A vertical shaft runs in a ball bearing at the top of an actuator's body. This part keeps the bearing down and carries the register that centres the customer's fixture.

Heights are from the floor of the body's recess, which is 49 mm across and 4.5 mm deep, up to the mounting face. The bearing's outer ring is 28 mm in diameter and stands 3.7 mm above the floor. Its inner ring, 19.2 mm across, turns with the 15 mm shaft. The outer ring must never be pinched.

The register is 32 h9 and rises 3 mm above the mounting face. Four M4 threads lie in the floor at (±7.5, ±18.5) mm from the shaft's axis. Their pan heads, 7 x 2.6 mm, must stay below the mounting face.

The shaft can pull upward with 59 N. It works in clean indoor air, and 5,000 are needed a year.

The register must run true to the bearing, and nearly every surface is round, so the part is turned from 6061-T6 bar and then drilled.

The disc is 48.8 x 4.4 mm, slightly smaller than the recess in both directions. The bearing, not the recess, centres it, through a 28.02 mm seat. That seat is 3.85 mm deep, 0.15 mm more than the ring stands up, so the screws clamp the disc and not the bearing. A further 0.6 mm step, 22 mm across, keeps the disc off the turning inner ring. The shaft passes through a 15.5 mm hole.

The register is turned to 31.97 mm and ends 7.5 mm above the floor. Under each screw head 1.55 mm of metal remains, which puts the head 0.35 mm below the mounting face. That is enough, since 59 N is only 15 N a screw.

The part in FreeCAD (millimetres):

```python
"""Bearing retainer."""

from math import cos, radians, sin
import FreeCAD as App
import Part
from FreeCAD import Vector

SIDES = (1, -1)  # right, left
LEAD_IN = 0.3  # chamfer at the seat's mouth, the top of the shaft's hole, and the outer edges of disc and register
HEIGHT = 37
RECESS_D = 49
RECESS_DEPTH = 4.5
LEDGE_T, LEDGE_D = 0.8, 22  # depth of the bearing's top under the mounting face; width of the step over its inner ring
BEARING_W = 7
BEARING_SEAT_D = 28.02  # 28 H7, left bare: the outer ring pushes in and out by hand
UPPER_BEARING_Z = HEIGHT - LEDGE_T - BEARING_W
JOURNAL_TOP = UPPER_BEARING_Z + BEARING_W
RETAINER_Z = HEIGHT - RECESS_DEPTH
RETAINER_D, RETAINER_T = RECESS_D - 0.2, RECESS_DEPTH - 0.1
BOSS_D, BOSS_TOP = 31.97, RECESS_DEPTH + 3  # centring boss 32 h9
RETAINER_BORE = 15.5
END_PLAY = 0.15  # the retainer never pinches the bearings
SEAT_DEPTH = JOURNAL_TOP + END_PLAY - RETAINER_Z
SEAT_RELIEF = 0.6  # clears the inner ring
PAN_CIRCLE_R, PAN_ANGLE = 20, 22
PAN_SINK_D, PAN_SEAT, PAN_HOLE_D = 7.5, 1.55, 4.5  # the seat keeps the heads under the mounting face
PAN_SCREWS = [(side * PAN_CIRCLE_R * sin(radians(PAN_ANGLE)), way * PAN_CIRCLE_R * cos(radians(PAN_ANGLE))) for way in SIDES for side in SIDES]


def half_section(*points):
    """The outline (radius, z) of a round piece."""
    corners = [Vector(r, 0, z) for r, z in points]
    return Part.Face(Part.makePolygon(corners + corners[:1]))


rim, boss, bore, seat = RETAINER_D / 2, BOSS_D / 2, RETAINER_BORE / 2, BEARING_SEAT_D / 2
retainer = half_section(
    (seat + LEAD_IN, 0), (rim - LEAD_IN, 0), (rim, LEAD_IN),
    (rim, RETAINER_T - LEAD_IN), (rim - LEAD_IN, RETAINER_T), (boss, RETAINER_T),
    (boss, BOSS_TOP - LEAD_IN), (boss - LEAD_IN, BOSS_TOP), (bore + LEAD_IN, BOSS_TOP), (bore, BOSS_TOP - LEAD_IN),
    (bore, SEAT_DEPTH + SEAT_RELIEF), (LEDGE_D / 2, SEAT_DEPTH + SEAT_RELIEF), (LEDGE_D / 2, SEAT_DEPTH),
    (seat, SEAT_DEPTH), (seat, LEAD_IN)).revolve(Vector(0, 0, 0), Vector(0, 0, 1), 360)
for x, y in PAN_SCREWS:
    hole = Part.makeCylinder(PAN_HOLE_D / 2, RETAINER_T, Vector(x, y, 0))
    sink = Part.makeCylinder(PAN_SINK_D / 2, RETAINER_T - PAN_SEAT, Vector(x, y, PAN_SEAT))
    retainer = retainer.cut(hole).cut(sink)

result = retainer
Part.show(result)
```
